Until a motor's brake cable is plugged in, something must keep dirt and knocks off the socket's two pins. The socket has an upright square collar, 8.8 mm wide with 1.8 mm corner radii, which rises 5.2 mm from a flat face and narrows by 0.6 degrees a side; the pins inside end 3.2 mm above that face. The cover goes on and comes off by hand, without tools, and must stay on during transport. One is used on each of 20,000 motors a year, and the customer throws it away.

A throw-away cover should be one piece that holds by itself, so it is a soft moulded cap. TPE stretches over the collar and needs no latch.

The cavity is 8.4 wide where the collar is 8.8, so the cap grips by 0.2 on each side. It follows the collar's taper for the full 5.2 height. Above that the cavity narrows to a small square at 7.5, which leaves 1.6 of material at the top and keeps the roof from becoming a thick lump. The pins end well below it.

Outside, the cap is 11.6 square at the rim and 9.1 high. The rim's wall is therefore 1.6, enough to pinch and pull. The flanks lean in slightly and the roof runs up to a point, so the outside leaves the mould without a slide. The mould parts at the rim and the gate is there too.

The part in CadQuery (millimetres):

```python
"""Brake cap."""

import cadquery as cq

BRAKE_SHROUD = (8.8, 8.8, 5.2)
BRAKE_CAP_H = 9.1
SHROUD_R = 1.8
CAP_WALL = 1.4
CAP_R = 3
CAP_GRIP = 0.2
CAP_PROFILE = [(1, 0), (0.995, 0.17), (0.985, 0.34), (0.975, 0.5), (0.935, 0.635), (0.83, 0.735), (0.67, 0.8), (0.5, 0.86), (0.33, 0.925), (0.18, 0.975), (0.04, 1)]


def pad(size, radius, z=0):
    outline = cq.Workplane("XY").rect(size[0], size[1]).val()
    outline = outline.fillet2D(radius, outline.Vertices())
    return outline.moved(cq.Location(cq.Vector(0, 0, z)))


def cap_room(shroud, height):
    inside = [v - 2 * CAP_GRIP for v in shroud[:2]]
    room = (
        cq.Workplane("XY")
        .newObject([pad(inside, SHROUD_R)])
        .toPending()
        .extrude(shroud[2], taper=0.6)
    )
    roof = cq.Solid.makeLoft([
        pad([v - 1.2 for v in inside], 1.4, shroud[2]),
        pad((1.5, 1.5), 0.6, height - 1.6),
    ])
    return room.union(cq.Workplane(obj=roof))


shroud = BRAKE_SHROUD
height = BRAKE_CAP_H

wide, deep = shroud[0] + 2 * CAP_WALL, shroud[1] + 2 * CAP_WALL
sections = [
    pad((wide * f, deep * f), f * (CAP_R + (0.45 * deep - CAP_R) * (1 - f)), height * h)
    for f, h in CAP_PROFILE
]
part = cq.Workplane(obj=cq.Solid.makeLoft(sections))

result = part.cut(cap_room(shroud, height))
```
